The power gear of a greenhouse rail car sits in a cabinet. This part forms its back and two sides. Origin: the middle of the lower front edge, in the plane of the closed door's face; y runs back, z up.

- The door measures 756 x 756 mm, and the cabinet shows 2 mm round it.
- The door's seal presses at y = 13, in a band from 4 to 18 mm inside the cabinet's outer edge.
- Two locks sit 54 mm from the left edge. Their cams reach 35 mm outward and must hook behind the cabinet's front at y = 14.5.
- Gear, with its plate and supports, weighs 24 kg and stands 177 mm out from the back wall. Leave 30 mm behind the door.
- Warm air leaves through a filter with a cut-out of 92 x 92 mm in the back, centred at x = 200, z = 680.
- Separate roof and floor pieces close the ends. Their own front returns, 25 mm high at y = 13, carry the seal's top and bottom runs between this part's sides.
- Damp air, splashes. 12 a year.

One folded sheet gives back, sides and the two upright runs of the sealing edge with no seam between them. DC01, 1.5 mm thick, folds cleanly and takes paint; it is laser cut with the filter's opening in the flat, so no cutting follows the folding.

The outside is 760 mm wide and high, and the back stands at y = 210. Inside the back wall, the gear's 177 mm ends at y = 32, which leaves 30 mm behind the door's sheet.

At the front, both sides turn inward by 25 mm at y = 13. This return carries the seal's whole 14 mm band, and its back lies at y = 14.5, where the cams pull. Their tips reach to 19 mm from the edge, so they hold by 6 mm.

The four folds also stiffen the sheet for the gear. Roof and floor are welded in all round to keep splashes out. At the four front corners these welds cross the seal's band, so they are dressed flush there before painting.

CAD program (build123d, mm):

```python
"""Power shell."""

from build123d import *

X, Y, Z = Vector(1, 0, 0), Vector(0, 1, 0), Vector(0, 0, 1)


def seat(point, way, across=None):
    """The place at point whose z looks along way."""
    return Location(Plane(origin=Vector(point), z_dir=way, x_dir=across))


CABINET_W, CABINET_H, CABINET_Z, CABINET_Y = (600, 760), 760, 445, 850
CABINET_D, SHEET_T, SHEET_R, RETURN_W = 210, 1.5, 1, 25
CABINETS = [Pos(x, CABINET_Y, CABINET_Z) for x in (-460, 245)]
BODY_Y = 13
FILTER_HOLE = 92
OUTLET_FILTER_AT = CABINETS[1] * seat((200, CABINET_D, 680), Y, X)
DOWN = (Align.CENTER, Align.CENTER, Align.MAX)
CUT = Mode.SUBTRACT


def across(way, at=0):
    """The sketch plane square to an axis, with the other two axes in their order."""
    return Plane.YZ.offset(at) if way == X else Plane.XZ.offset(-at) if way == Y else Plane.XY.offset(at)


def fold(way, points, t, r, span):
    """Sheet t thick that lies left of the line through points, bent along way with the inner radius r."""
    line = [Vector(*point) for point in points]
    ways = [(b - a).normalized() for a, b in zip(line, line[1:])]
    lefts = [Vector(-w.Y, w.X) for w in ways]
    other = [line[0] + lefts[0] * t, *(p + (a + b) * t / (1 + a.dot(b)) for p, a, b in zip(line[1:], lefts, lefts[1:])), line[-1] + lefts[-1] * t]
    with BuildSketch(across(way, span[0])) as section:
        Polygon(*line, *other[::-1], align=None)
        for k in range(1, len(line) - 1):
            inner, outer = (other[k], line[k]) if ways[k - 1].cross(ways[k]).Z > 0 else (line[k], other[k])
            fillet(section.vertices().sort_by_distance(inner)[0], r)
            fillet(section.vertices().sort_by_distance(outer)[0], r + t)
    extrude(section.sketch, amount=span[1] - span[0], dir=way)


def filter_hole(place):
    with Locations(CABINETS[1].inverse() * place):
        Box(FILTER_HOLE, FILTER_HOLE, SHEET_T, align=DOWN, mode=CUT)


k = 1

half = CABINET_W[k] / 2
with BuildPart() as shell:
    fold(Z, [(half - RETURN_W, BODY_Y), (half, BODY_Y), (half, CABINET_D), (-half, CABINET_D), (-half, BODY_Y), (RETURN_W - half, BODY_Y)], SHEET_T, SHEET_R, (0, CABINET_H))
    if k:
        filter_hole(OUTLET_FILTER_AT)

result = shell.part
```
